Four circuit cards slide through a cabinet's front panel into sockets on a backplane. This is the right wall of their cage.

Datum: the cards' centreline, the panel's rear face, and a base height from which all heights count.
- Boards: 73 wide, 1.6 thick, mid-planes at 17.3, 54.3, 100.3 and 171.3.
- Panel: holes of 3.4 for the cards' own M3 thumb screws, 48 to the right at 31, 68, 142 and 185. Two more, 86 to the right at 72 and 136, hold the cheek.
- Backplane: front face 156 behind the panel, 205 high from the base height, M3 screws 50 to the right at 12.5 and 192.5.
- A service opening in the panel begins 102 to the right.
- Cards are pushed home by hand; allow 50 N.
- 1,000 a year.

One piece of 1.5 mm galvanised sheet can be wall, card guide and nut strip. The web stands 37.5 from the centreline, 1 mm outside the boards. Its front flange runs out to 94, past the cheek's own screws and short of the service opening. The rear flange ends at 58 and carries the backplane.

For each board, two lips are formed out of the web, 100 long and 4 high. The gap between them is 2, so a 1.6 board slides with 0.4 of play and sits 3 deep.

All screws are M3. Sheet alone gives three pitches; collars 1.3 high bring the thread to 2.8 mm. They rise away from panel and backplane, so both lie flat. The web also has two pairs of cable-tie slots. Punching, lipping and tapping are done on the turret before folding.

The part in FreeCAD (millimetres):

```python
"""Right cage cheek."""

import FreeCAD as App
import Part
from FreeCAD import Vector

FRAME_T = 2
COVER_T = 1.5
M3 = 3
LOW_COLLAR_H = 1.3
POST_FRONT = -385
TIE_SLOT, TIE_SPAN = (10, 4), 12  # pairs of slots for cable ties
BOARD_T = 1.6
CARD_X = 16
CARD_SCREW = 48
CAGE_SCREW, CAGE_SCREW_Z = 86, (222, 286)
MONITOR_A, MONITOR_B = (165, 36, 16, CARD_SCREW), (202, 36, 16, CARD_SCREW)
LINK_CARD, SUPPLY_CARD = (248, 60, 44, CARD_SCREW), (319, 36, 16, CAGE_SCREW)
CARDS = (MONITOR_A, MONITOR_B, LINK_CARD, SUPPLY_CARD)
CAGE_IN, CAGE_D, CAGE_Z0, CAGE_Z1, CAGE_FLANGE = 37.5, 156, 150, 355, 94
CAGE_TIE_Y, CAGE_TIE_Z = (-275, -320), 290
CARD_GUIDE_L, CARD_GUIDE_GAP, CARD_GUIDE_H = 100, 2, 4
BACKPLANE_W, BACKPLANE_HOLES = 116, (100, 180)
SIGNS = (-1, 1)


def grid(us, vs):
    return [(u, v) for v in vs for u in us]


def corners(size, middle=(0, 0)):
    return [(middle[0] + u * size[0] / 2, middle[1] + v * size[1] / 2) for u, v in grid(SIGNS, SIGNS)]


def pads(x, depth, w, h, spots):
    """Blocks centred on the (y, z) spots; they reach from x to the right."""
    return [Part.makeBox(depth, w, h, Vector(x, y - w / 2, z - h / 2)) for y, z in spots]


def round_bends(shape, spots, r):
    """Rounds the upright edges at the (x, y) spots."""
    edges = [
        e for e in shape.Edges
        if e.BoundBox.ZLength > 1
        and any(abs(e.CenterOfMass.x - x) < 0.01 and abs(e.CenterOfMass.y - y) < 0.01 for x, y in spots)
    ]
    return shape.makeFillet(r, edges)


def collars(shape, y, d, t, spots, high):
    """Extruded, tapped holes in a sheet; they rise from its face at y, to the front if high is positive."""
    reach = max(t, abs(high))
    rims = [Part.makeCylinder((d + t) / 2, abs(high), Vector(x, y, z), Vector(0, -high, 0)) for x, z in spots]
    holes = [Part.makeCylinder(d / 2, 2 * reach, Vector(x, y - reach, z), Vector(0, 1, 0)) for x, z in spots]
    return shape.fuse(rims).cut(holes)


def tie_slots(shape, x, spots):
    """A pair of slots at each (y, z) spot, for a tie round wires that run across the sheet."""
    pairs = [(y, z + s * TIE_SPAN / 2) for y, z in spots for s in SIGNS]
    return shape.cut(pads(x - FRAME_T, 2 * FRAME_T, *TIE_SLOT, pairs))


CARD_SPOTS = [(CARD_X + x, foot + up) for foot, _, up, left in CARDS for x in (-left, CARD_SCREW)]
CAGE_SPOTS = grid((CARD_X - CAGE_SCREW, CARD_X + CAGE_SCREW), CAGE_SCREW_Z)
BACKPLANE_SPOTS = corners(BACKPLANE_HOLES, (CARD_X, (CAGE_Z0 + CAGE_Z1) / 2))
side = 1

t, lip = COVER_T, CARD_GUIDE_H

# Bent sheet
outline = [
    (BACKPLANE_W / 2, CAGE_D),
    (CAGE_IN, CAGE_D),
    (CAGE_IN, 0),
    (CAGE_FLANGE, 0),
    (CAGE_FLANGE, t),
    (CAGE_IN + t, t),
    (CAGE_IN + t, CAGE_D - t),
    (BACKPLANE_W / 2, CAGE_D - t),
]
profile = Part.makePolygon([Vector(x, y, 0) for x, y in outline + outline[:1]])
part = Part.Face(profile).extrude(Vector(0, 0, CAGE_Z1 - CAGE_Z0))
part = round_bends(part, [(CAGE_IN + t, t), (CAGE_IN + t, CAGE_D - t)], t)
part = round_bends(part, [(CAGE_IN, 0), (CAGE_IN, CAGE_D)], 2 * t)

part = collars(part, t, M3, t, [(abs(x - CARD_X), z - CAGE_Z0) for x, z in CARD_SPOTS + CAGE_SPOTS if (x - CARD_X) * side > 0], -LOW_COLLAR_H)
part = collars(part, CAGE_D - t, M3, t, [(x - CARD_X, z - CAGE_Z0) for x, z in BACKPLANE_SPOTS[1::2]], LOW_COLLAR_H)
part = tie_slots(part, CAGE_IN, [(y - POST_FRONT, CAGE_TIE_Z - CAGE_Z0) for y in CAGE_TIE_Y])

# Two lips guide each card
boards = [card[0] + t + BOARD_T / 2 - CAGE_Z0 for card in CARDS]
off, slot = (CARD_GUIDE_GAP + t) / 2, lip + t / 2
part = part.cut(pads(CAGE_IN - t, 2 * t, CARD_GUIDE_L, slot, [(CAGE_D / 2, z + s * (off + slot / 2)) for s, z in grid(SIGNS, boards)]))
part = part.fuse(pads(CAGE_IN - lip, lip + t, CARD_GUIDE_L, t, [(CAGE_D / 2, z + s * off) for s, z in grid(SIGNS, boards)]))

result = part.removeSplitter()
Part.show(result)
```
